We need the right-hand side of a coupling that a beach cleaner picks up by driving backward into it. The operator steers by eye, so it should help to centre the machine.

Origin: the middle of the coupling's top rod; x to the right, y toward the machine, z up, in mm. The rod, 30 in diameter, is fixed in this part. The locking bar, 20 in diameter, passes at y 0, z -86. The coupling's back plate ends at x 210, lies from y -46 to -36, and runs from z -170 to -13. The tool's flat face is at y -46, so nothing may go behind that. The machine's bracket enters between the two sides, its outer face at x 205.

A snagged rake puts up to 10 kN on the bar here. Sixty a year, for use in salt and sand.

One folded plate can be both the side and the guide. It is S355, 6 mm, laser-cut, with its inner face at x 210, which leaves 5 mm beside the bracket.

Ahead of y 29 the plate is folded outward by 30° for another 40 mm. Its tip then stands 20 mm further out, so the bracket can arrive about 25 mm off centre and still be led in. The inside bend radius is 10 mm, to suit this steel. The nose is rounded at the top and cut back toward the bottom.

The rod's hole is 30.3, for welding. The bar's hole is 20.25, and it is drilled in line after welding, so that shrinkage can't shift it. At 10 kN the bar bears on it with 10,000 / (20 × 6) = 83 MPa. The coupling is galvanised, with this hole masked.

The part in CadQuery (millimetres):

```python
"""Right tool cheek. Its nose is flared, to lead the bracket in.

Here x = 0 is the cheek's inner face, which is x 210 in the brief, and y and z are the machine's: the top rod's axis is at y -437, z 505.
"""

import math
import cadquery as cq

S355_BEND = {4: 6, 5: 8, 6: 10}  # inside radius by thickness
WELD_PLAY = 0.3
ROD_Y = -437
ROD_Z = 505
ROD_D = 30
BAR_Z = 419
BAR_BORE = 20.25
CHEEK_T = 6
CHEEK_FLARE = 30
CHEEK_KNEE = -408
COUPLING_Y = -483
HEAD_BOTTOM = 335
HEAD_TOP = 492

top, rear = ROD_Z + 30, COUPLING_Y
middle = (HEAD_BOTTOM + top) / 2
bend = S355_BEND[CHEEK_T]
flare = math.radians(CHEEK_FLARE)
s, c = math.sin(flare), math.cos(flare)
nose = cq.Plane(origin=(0, CHEEK_KNEE, 0), xDir=(s, c, 0), normal=(c, -s, 0))
tip = (40 * s, CHEEK_KNEE + 40 * c)
inner_knee = (CHEEK_T, CHEEK_KNEE - CHEEK_T * math.tan(flare / 2))


def nearest(point):
    return cq.selectors.NearestToPointSelector(point)


def nose_corner(u, z):
    """The middle of the edge across the flared sheet at (u, z)."""
    return nearest(nose.toWorldCoords((u, z, CHEEK_T / 2)).toTuple())


# the folded sheet
cheek = (
    cq.Workplane("XY", origin=(0, 0, HEAD_BOTTOM))
    .polyline([
        tip,
        (0, CHEEK_KNEE),
        (0, rear),
        (CHEEK_T, rear),
        inner_knee,
        (tip[0] + CHEEK_T * c, tip[1] - CHEEK_T * s),
    ])
    .close()
    .extrude(top - HEAD_BOTTOM)
    .edges(nearest((0, CHEEK_KNEE, middle))).fillet(bend + CHEEK_T)
    .edges(nearest((*inner_knee, middle))).fillet(bend)
)

# the sloped rear edge above the head
rear_cut = (
    cq.Workplane("YZ")
    .polyline([(rear - 9, HEAD_TOP), (rear, HEAD_TOP), (rear + 4, top), (rear + 4, 600), (rear - 9, 600)])
    .close()
    .extrude(20, both=True)
)

# the sloped underside of the nose
nose_cut = (
    cq.Workplane(nose)
    .polyline([(40, BAR_Z + 10), (12, HEAD_BOTTOM), (12, 300), (80, 300), (80, BAR_Z + 10)])
    .close()
    .extrude(20, both=True)
)

cheek = (
    cheek.cut(rear_cut)
    .cut(nose_cut)
    .edges(nearest((CHEEK_T / 2, rear + 4, top))).fillet(28)
    .edges(nose_corner(40, top)).fillet(30)
    .edges(nose_corner(40, BAR_Z + 10)).fillet(30)
    .edges(nose_corner(12, HEAD_BOTTOM)).fillet(4)
)

# the rod's and the bar's holes
rod_hole = cq.Workplane("YZ").center(ROD_Y, ROD_Z).circle((ROD_D + WELD_PLAY) / 2).extrude(20, both=True)
bar_hole = cq.Workplane("YZ").center(ROD_Y, BAR_Z).circle(BAR_BORE / 2).extrude(20, both=True)

result = cheek.cut(rod_hole).cut(bar_hole)
```
